- Hard stop under a swinging arm that carries a drive wheel. A rubber buffer meets the arm first; this piece must stop it when the wheel has dropped 14 to 18 mm.
- Datum: the arm's pivot axis; x toward the wheel, heights from the floor.
- Wheel axle at x 180. The arm is a 12 mm plate whose straight lower edge lies 85.8 mm up when level.
- Base plate: steel, 3 mm thick, upper face 49.5 mm up, with nothing under it.
- A frame tube's face stands at x -30, and is open to welding.
- Buffer: 25 mm diameter and 30 mm high, on the base plate at x 114.
- Two welded lugs, 10 mm thick and 58 mm apart, stand either side of the arm, from x -30 to 22.
- Load: 6,200 N downward, when the castor at the arm's other end carries that whole side.
- 300 a year.

What sets the stopping point is height and reach together, so a plain bar can do it. I take 12 × 30 mm S235 flat bar, stood on edge under the arm and sawn to 101 mm.

Its top lies 79.5 mm up, 6.3 mm below the arm. The bar ends 71 mm from the pivot, and that end is what the arm meets: 6.3 × 180 / 71 = 16 mm at the wheel, in the middle of the range. The length does the setting, so one saw stop controls it.

The other end reaches back to the frame tube at x -30, which gives a second weld besides the base plate. Toward the wheel, 30 mm stay free before the buffer.

The bar is as thick as the arm, so they meet over the full 12 mm. With the wheel down the arm slopes 5°, so it meets the bar's end edge and not a flat. S235 yields at 235 MPa, so 6,200 N beds that edge in until 6,200 / (12 × 235) = 2.2 mm of length bears. That is 0.2 mm deep and lets the wheel down 0.5 mm more, still within the range.

By itself the bar would be too weak in bending. The 3 mm base plate gives under it, so it would hang on the tube: 6,200 N × 101 mm on 12 × 30² / 6 = 1,800 mm³ makes 348 MPa, half as much again as S235 bears. So I tie it to both lugs. On either side a 23 mm piece of the same flat bar, stood on edge, is welded between bar and lug, flush with the lug's end at x 22. The middle of both pieces is at x 16, which cuts the lever to 55 mm and the stress to 189 MPa.

The part in CadQuery (millimetres):

```python
"""Rocker stop: the hard stop under the arm. The origin is the middle of its underside, at x 20.5 from the pivot axis and 49.5 above the floor."""

import cadquery as cq

TUBE = 30
MID_X = 225
PIVOT_X = -180
ROCKER_T = 12
WHEEL_TRAVEL, HARD_TRAVEL = 10, 16  # the wheel's drop when the arm meets the buffer, and when it meets this stop
BUFFER_H = 30
BUFFER_ARM = 114
HARD_STOP_L = round(BUFFER_ARM * WHEEL_TRAVEL / HARD_TRAVEL) + PIVOT_X + MID_X - TUBE / 2
LUG_X = (TUBE / 2 - MID_X - PIVOT_X, 22)  # both ends of the lugs, from the pivot axis
TIE_L = 23  # from the bar to each lug

bar = cq.Workplane("XY").box(HARD_STOP_L, ROCKER_T, BUFFER_H, centered=(True, True, False))

# the ties, of the same flat bar, flush with the lugs' ends
ties = (
    cq.Workplane("XY")
    .box(ROCKER_T, ROCKER_T + 2 * TIE_L, BUFFER_H, centered=(True, True, False))
    .translate((LUG_X[1] - LUG_X[0] - HARD_STOP_L / 2 - ROCKER_T / 2, 0, 0))
)

result = bar.union(ties)
```
